- Closes the mouth of a dry contact box on a circuit board and holds two live springs. Resin outside must stay out.
- Datum: board centre, box side; x, y, depth in mm.
- Board: 1.6 thick, 1.6 holes at (±11.8, 9.6).
- Cover: mouth 42.5 x 10 inside, centred at y 6.25. Its seating ribs and 0.85 partition (x 0) end at depth 2.5.
- Spring blades 8 x 0.15 at (±10.8, 2.36), square to the board; each pulls 0.9 N, 17 beyond the cover's seat.
- Phase blades 4 x 0.5 at (±15.8, 7). Neutral strip 15.6 x 0.5 at (0, 10), depth 0.4 to 2.2. All enter from the box side and are glued.
- Varistor discs 20 x 2.5, centres (±10.8, 8.5), depth 13.5.
- Solder nearby melts at 138 °C; flame-retardant.
- 50,000 a year.

Each spring puts about 15 N·mm on its root for years, beside parts that can reach 138 °C. Glass-filled flame-retardant PBT holds that, and moulding it round the spring blades fixes their angle and seals them in one step.

The body is a plate 42.3 x 9.8 x 2.5 mm, which leaves 0.1 mm for glue inside the cover's mouth. Two pegs, 1.4 mm across and 1.5 mm high, place it on the board without standing through.

The copper blades pass through slots 0.8 mm wide. On the box side each slot opens by 0.3 mm all round over 1 mm of depth, which leads the blade in and then holds the sealing glue.

Two saddles, 1 mm thick and hollowed to the discs' 10 mm radius, locate the varistors by their rims. Two ribs 1.5 mm high form a 1.05 mm groove for most of the partition, so the path between the phases is not a straight crack there.

The part in CadQuery (millimetres):

```python
"""Carrier. Moulded round the blades of both springs: that sets their angle and depth, and seals them.

The origin is the board's centre on the box side. Depth runs along -Z; the pegs point to +Z, into the board.
"""

from math import atan2, degrees, radians, tan
import cadquery as cq

DRAFT = 0.5
BOARD_W = 44.2
BOARD_R = 3
SLOT_W = 0.8
SLOT_PLAY = 0.6
POLE_X, DISC_D, DISC_T, DISC_Z = 10.8, 20, 2.5, -13.5
PLATE_T = 0.5
NEUTRAL_Y, PHASE_BLADE = 10, 4
NECK_SHIFT = 5  # the phase leaves a disc outward of its middle and neutral inward, so that they cross its rim far apart
BRIDGE_W = 2 * (POLE_X - NECK_SHIFT) + PHASE_BLADE
DISC_Y = NEUTRAL_Y - (PLATE_T + DISC_T) / 2
ELECTRODE_Y = DISC_Y - (PLATE_T + DISC_T) / 2
JOINT_T = 0.3
JOINT_Z = -19.5
JOINT_Y = ELECTRODE_Y - (PLATE_T + JOINT_T) / 2
BOX_D = 11.7
BOX_Y = 6.25
BOX_WALL = 0.85
GLUE_GAP = 0.1
CARRIER_T = 2.5
RIB_T = 1
SADDLE_L = 12
SADDLE_H = 2.5
GROOVE_L = 7.2
GROOVE_H = 1.5
GROOVE_Y = 5.4
FUNNEL = 0.3
FUNNEL_H = 1
PEG_D = 1.4
PEG_H = 1.5
PEG_X = 11.8
PEG_Y = 9.6
SPRING_W, SPRING_T, TIP_L = 8, 0.15, 3.4
LEAN = 15
TIP_Y, HEEL_Z, ROOT_Z = JOINT_Y - (JOINT_T + SPRING_T) / 2, JOINT_Z + TIP_L / 2, -CARRIER_T - 2 * SPRING_T
SPRING_Y = TIP_Y - (ROOT_Z - HEEL_Z) * tan(radians(LEAN))
SIDES = (1, -1)
POLES, PEGS = ([(side * x, y) for side in SIDES] for x, y in ((POLE_X, 0), (PEG_X, PEG_Y)))
PHASE_SLOTS = [(side * (POLE_X + NECK_SHIFT), ELECTRODE_Y, PHASE_BLADE + SLOT_PLAY, SLOT_W) for side in SIDES]
BRIDGE_SLOT = (0, NEUTRAL_Y, BRIDGE_W + SLOT_PLAY, SLOT_W)
CARRIER_SLOTS = [*PHASE_SLOTS, BRIDGE_SLOT]


def slots(plane, places, wider=0):
    sketch = plane
    for x, y, length, width in places:
        sketch = sketch.moveTo(x, y).slot2D(length + 2 * wider, width + 2 * wider)
    return sketch


def box_outline(inset=0):
    return (
        cq.Sketch()
        .rect(BOARD_W - 2 * inset, BOX_D - 2 * inset)
        .vertices()
        .fillet(BOARD_R - inset)
    )


def carrier_body():
    floor = (0, 0, -CARRIER_T)
    saddles = (  # a saddle for each disc
        cq.Workplane("XY", origin=floor)
        .pushPoints([(x, DISC_Y) for x, _ in POLES])
        .rect(SADDLE_L, RIB_T)
        .extrude(-SADDLE_H, taper=DRAFT)
    )
    discs = (
        cq.Workplane("XZ", origin=(0, DISC_Y, DISC_Z))
        .pushPoints(POLES)
        .circle(DISC_D / 2)
        .extrude(DISC_T / 2, both=True)
    )
    groove_x = (BOX_WALL + 2 * GLUE_GAP + RIB_T) / 2
    groove = (  # groove for the partition
        cq.Workplane("XY", origin=floor)
        .pushPoints([(side * groove_x, GROOVE_Y) for side in SIDES])
        .rect(RIB_T, GROOVE_L)
        .extrude(-GROOVE_H, taper=2 * DRAFT)
    )
    plate = (
        cq.Workplane("XY", origin=(0, BOX_Y, 0))
        .placeSketch(box_outline(inset=BOX_WALL + GLUE_GAP))
        .extrude(-CARRIER_T, taper=DRAFT)
    )
    blades = slots(cq.Workplane("XY"), CARRIER_SLOTS).extrude(-CARRIER_T)
    # they lead the blades in, and take the glue that seals them
    funnels = slots(cq.Workplane("XY", origin=floor), CARRIER_SLOTS, FUNNEL).extrude(
        FUNNEL_H, taper=degrees(atan2(FUNNEL, FUNNEL_H))
    )
    pegs = cq.Workplane("XY").pushPoints(PEGS).circle(PEG_D / 2).extrude(PEG_H)
    return plate.union(saddles.cut(discs)).union(groove).cut(blades).cut(funnels).union(pegs)


spring_blades = (
    cq.Workplane("XY")
    .pushPoints([(x, SPRING_Y) for x, _ in POLES])
    .rect(SPRING_W, SPRING_T)
    .extrude(-CARRIER_T)
)

result = carrier_body().cut(spring_blades)
```
